This tube is the fixed inner length of a drone's arm and carries the rotor's lift from a folding hinge into the body. Measured outward from the drone's centre, the body supports it between 108 and 164 mm in sockets 35.2 mm wide and 40.2 high with 13.1 mm corners, a rib stands in its way at 92.2, and the hinge's socket takes it from 264 to a floor at 324; M4 screws reach it from above and below at 108 and 143, and M3 screws from above and below at 273 and 303 and from both sides at 277 and 307. The rotor lifts 118 N at 703.5 mm, a cable with a 15.6 mm wide plug must pass through after assembly, rain and mud get in, and 18,000 tubes are needed a year.

The sockets fix the outside at 35 × 40 mm, which leaves wall, material and the hold for the screws to choose.

I saw it from a 6061-T6 extrusion with a 1.2 mm wall, 231.5 mm long, so it rests on the hinge's floor and clears the body's rib. An ordinary extrusion of this size can stray by 0.3 mm or more, and the sockets leave only 0.2 mm in all, so it must be ordered drawn to size, within 0.1 mm. The worst section is at the outer M4 holes. If the sockets relieved nothing there, it would carry 118 × 0.56 = 66 N m on about 1,300 mm³, or 51 MPa, far below the alloy's yield of some 240.

Screws right through would block the cable and could crush so thin a wall. Each screw therefore ends in a clinch nut set in the near wall: 5.4 mm holes for M4, 4.25 mm for M3. The usual M3 nut has a shank of up to 4.22 mm, for which a 4.2 mm hole would be up to 0.02 mm too small. The flats above and below are 9 mm wide, just enough for an M4 nut's 7.9 mm body. All twelve holes are drilled from four sides in a jig, and the tube is anodised against the wet.

The model, in build123d:

```python
"""Inner tube. x runs outward from its inner end, which lies 92.5 mm from the drone's centre."""

from build123d import *

FOLD_R = 328
CLINCH_HOLE = {3: 4.25, 4: 5.4}
ROOT_BOLTS = (108, 143)
TUBE_W, TUBE_H, TUBE_R = 35, 40, 13
TUBE_WALL = 1.2
TUBE_FROM = 92.5
FLOOR_T = 4
HINGE_BOLTS = (-55, -25)
SIDE_BOLTS = (-51, -21)
TUBE_L = FOLD_R - FLOOR_T - TUBE_FROM
TUBE_NUTS = ([(r, turn, 4) for turn in (0, 180) for r in ROOT_BOLTS] + [(FOLD_R + x, turn, 3) for turn in (0, 180) for x in HINGE_BOLTS]
             + [(FOLD_R + x, turn, 3) for turn in (90, 270) for x in SIDE_BOLTS])


def tube_wall(x, turn, out=0):
    """A place on the inner tube's outside, or that far out from it, z outward."""
    return Rot(turn, 0, 0) * Pos(x, 0, (TUBE_W if turn % 180 else TUBE_H) / 2 + out)


with BuildPart() as tube:
    with BuildSketch(Plane.YZ):
        RectangleRounded(TUBE_W, TUBE_H, TUBE_R)
        RectangleRounded(TUBE_W - 2 * TUBE_WALL, TUBE_H - 2 * TUBE_WALL, TUBE_R - TUBE_WALL, mode=Mode.SUBTRACT)
    extrude(amount=TUBE_L)
    for r, turn, d in TUBE_NUTS:
        with Locations(tube_wall(r - TUBE_FROM, turn)):
            Cylinder(CLINCH_HOLE[d] / 2, 4 * TUBE_WALL, mode=Mode.SUBTRACT)

result = tube.part
```
